A lidar looks out through the nose of a spraying drone. The gap between its housing and the nose must keep out rain and the evening's hosing. Origin: on the centre line, at the seam between the nose's upper and lower covers; z up.

1. Lidar housing: 118 mm wide, from z = −21 to 48, with 4 mm corners. It passes right through the opening and ends 3 mm in front of the cover.
2. Opening in the 2.5 mm cover wall: from z = −24 to 51; 124 mm wide at top and bottom and 130 mm at the seam, with straight sides between. The upper corners have a 6 mm radius, the lower ones are sharp.
3. A trim frame is screwed on in front and covers the gap. It is hollow behind: its front wall stands 5 mm ahead of the cover.
4. The housing trembles slightly against the covers in flight.
5. The seal goes on from the front, after the lidar.
6. 3,000 a year.

The gap is only 3 mm wide at top and bottom and up to 6 mm at the seam, and the lidar moves a little in it. A soft frame that fills it does the job, and since it is flat, EPDM sheet cut on a steel-rule die is enough.

The outline copies the opening but stands 0.3 mm larger all round. The inner window copies the housing, 0.2 mm smaller all round. The rubber is therefore squeezed against both, yet gives when the housing trembles.

It is 3 mm thick, slightly more than the cover's wall, so the whole edge of the opening bears on rubber. The squeeze alone is not enough to hold it there, though. With the seal flush with the cover, the trim frame's front wall is 5 mm away, so the trembling could work a bare seal right out of the 2.5 mm wall, and nothing behind it stops a jet of water from pushing it in. So it is glued: before the frame goes on, a bead of flexible rubber adhesive made for EPDM is run all round the corner between the seal's front face and the housing, which stands 3 mm proud there. The covers get no glue: the housing trembles against them, and the upper one can still be lifted off.

Its sides bulge to follow the opening's widest point at the seam. That closes the place where the two covers meet, which a plain rectangular frame would leave open.

CAD program (build123d, mm):

```python
"""Lidar seal, drawn flat: y here is the brief's z (up), and z runs forward through the thickness from the seal's back face."""

from collections import namedtuple
from math import acos, sin, tan
from build123d import *

WINDOW_GAP = 3
WINDOW = (118, 69)
WINDOW_Z = -21
Z = Vector(0, 0, 1)
CUT = Mode.SUBTRACT


def oblong(x0, x1, y0, y1, r=0):
    return [(x0, y0, r), (x1, y0, r), (x1, y1, r), (x0, y1, r)]


def both_sides(half):
    """An outline from its right half."""
    return [*half, *[(-c[0], *c[1:]) for c in reversed(half)]]


def corner_arcs(corners):
    """Start, middle and end of the arc at each corner (u, v, radius)."""
    points, arcs = [Vector(*c[:2]) for c in corners], []
    for k, corner in enumerate(corners):
        here, r = points[k], corner[2] if len(corner) > 2 else 0
        back, on = (points[k - 1] - here).normalized(), (points[(k + 1) % len(points)] - here).normalized()
        half = acos(max(-1, back.dot(on))) / 2
        arcs.append((here + back * r / tan(half), here + (back + on).normalized() * (r / sin(half) - r), here + on * r / tan(half)) if r else (here,) * 3)
    return arcs


def turning(corners):
    return 1 if sum(a[0] * b[1] - a[1] * b[0] for a, b in zip(corners, [*corners[1:], corners[0]])) > 0 else -1


def inset(corners, by):
    """The same outline, moved inward all round."""
    points, sense, moved = [Vector(*c[:2]) for c in corners], turning(corners), []
    for k, corner in enumerate(corners):
        a, b = (points[k] - points[k - 1]).normalized(), (points[(k + 1) % len(points)] - points[k]).normalized()
        p = points[k] + Z.cross(a + b) * (sense * by / (1 + a.dot(b)))
        r = corner[2] if len(corner) > 2 else 0
        moved.append((p.X, p.Y, r and max(r - by * (1 if a.cross(b).Z * sense > 0 else -1), 0.2)))
    return moved


def outline_edges(corners):
    arcs, edges = corner_arcs(corners[::turning(corners)]), []
    for (start, middle, end), following in zip(arcs, [*arcs[1:], arcs[0]]):
        if (end - start).length > 1e-6:
            edges.append(Edge.make_three_point_arc(start, middle, end))
        if (following[0] - end).length > 1e-6:
            edges.append(Edge.make_line(end, following[0]))
    return edges


def outline(corners, plane=Plane.XY):
    """A sketch of lines and corner radii."""
    return plane * Face(Wire(outline_edges(corners)))


def drill(holes):
    """Cuts a table of holes; threads stand at their major diameter."""
    for cutters in ([(h, h.d, h.depth) for h in holes], [(h, h.tap, h.thread) for h in holes if h.tap]):
        if cutters:
            add([Solid.make_cylinder(d / 2, depth + 1, Plane(origin=Vector(h.at) - h.along, z_dir=h.along)) for h, d, depth in cutters], mode=CUT)


Blank = namedtuple("Blank", "corners holes t windows", defaults=((),))
LIDAR_FACE = oblong(-WINDOW[0] / 2, WINDOW[0] / 2, WINDOW_Z, WINDOW_Z + WINDOW[1], 4)
LIDAR_WAY = both_sides([(WINDOW[0] / 2 + WINDOW_GAP, WINDOW_Z - WINDOW_GAP), (WINDOW[0] / 2 + WINDOW_GAP + 3, 0), (WINDOW[0] / 2 + WINDOW_GAP, WINDOW_Z + WINDOW[1] + WINDOW_GAP, 6)])
# Glued to the housing all round the window's front edge; the bead is not drawn
LIDAR_SEAL = Blank(inset(LIDAR_WAY, -0.3), [], 3, [inset(LIDAR_FACE, 0.2)])
blank = LIDAR_SEAL
threads = ()

with BuildPart() as plate:
    with BuildSketch():
        add(outline(blank.corners))
        for x, y, d in blank.holes:
            with Locations((x, y)):
                Circle(d / 2, mode=CUT)
        for window in blank.windows:
            add(outline(window), mode=CUT)
    extrude(amount=blank.t)
    drill(threads)

result = plate.part
```
